A palletizing robot stands on a welded pedestal with four legs. Rails join neighbouring legs at two heights and keep the frame from racking as the arm starts and stops.

- Legs: square tube, 150 outside, 700 clear between them
- The upper rails also carry the edge of the top plate, which is welded to them
- Worst load on one rail: 35 kN at its middle, up or down, when both shoulder drives of the robot are at their peak
- All ends are welded shut against the legs; the pedestal is then stress relieved and painted
- Stiffness counts more than strength
- 6,400 pieces a year

Legs of 150 mm invite rails of the same width: their faces lie flush, and the welds run round the full section. So the rail is 150 × 150 × 6 square tube in S235, sawn square to 700 mm.

Taken as a simple beam, it bends with 35 × 0.7 / 4 = 6.1 kN m. With a section modulus of about 150 cm³ that is 41 MPa, far below the 235 at which the steel yields. The large section is there for stiffness, and the closed tube also resists twisting.

Welding seals both ends. The air inside would expand and blow through the last of the weld, and again in the stress-relief furnace. An 8 mm vent in the middle of one side lets it out. Apart from that hole there is no machining, which suits a part made 6,400 times a year.

The part in FreeCAD (millimetres):

```python
"""Pedestal rail."""

import FreeCAD as App
import Part
from FreeCAD import Vector

PEDESTAL = 1000
BOX_TUBE = (150, 6, 12)
RAIL_LENGTH = PEDESTAL - 2 * BOX_TUBE[0]


def rounded_bar(side, corner, length):
    """A square bar about z, standing on z = 0, with rounded long edges."""
    bar = Part.makeBox(side, side, length, Vector(-side / 2, -side / 2, 0))
    upright = [e for e in bar.Edges if e.BoundBox.ZLength > length / 2]
    return bar.makeFillet(corner, upright)


def make_box_tube(length):
    side, wall, corner = BOX_TUBE
    outside = rounded_bar(side, corner, length)
    inside = rounded_bar(side - 2 * wall, corner - wall, length)
    return outside.cut(inside)


def make_pedestal_rail():
    side, wall, corner = BOX_TUBE
    tube = make_box_tube(RAIL_LENGTH)
    vent = Part.makeCylinder(8 / 2, wall + 2, Vector(0, -side / 2 - 1, RAIL_LENGTH / 2), Vector(0, 1, 0))
    return tube.cut(vent)


result = make_pedestal_rail()
Part.show(result)
```
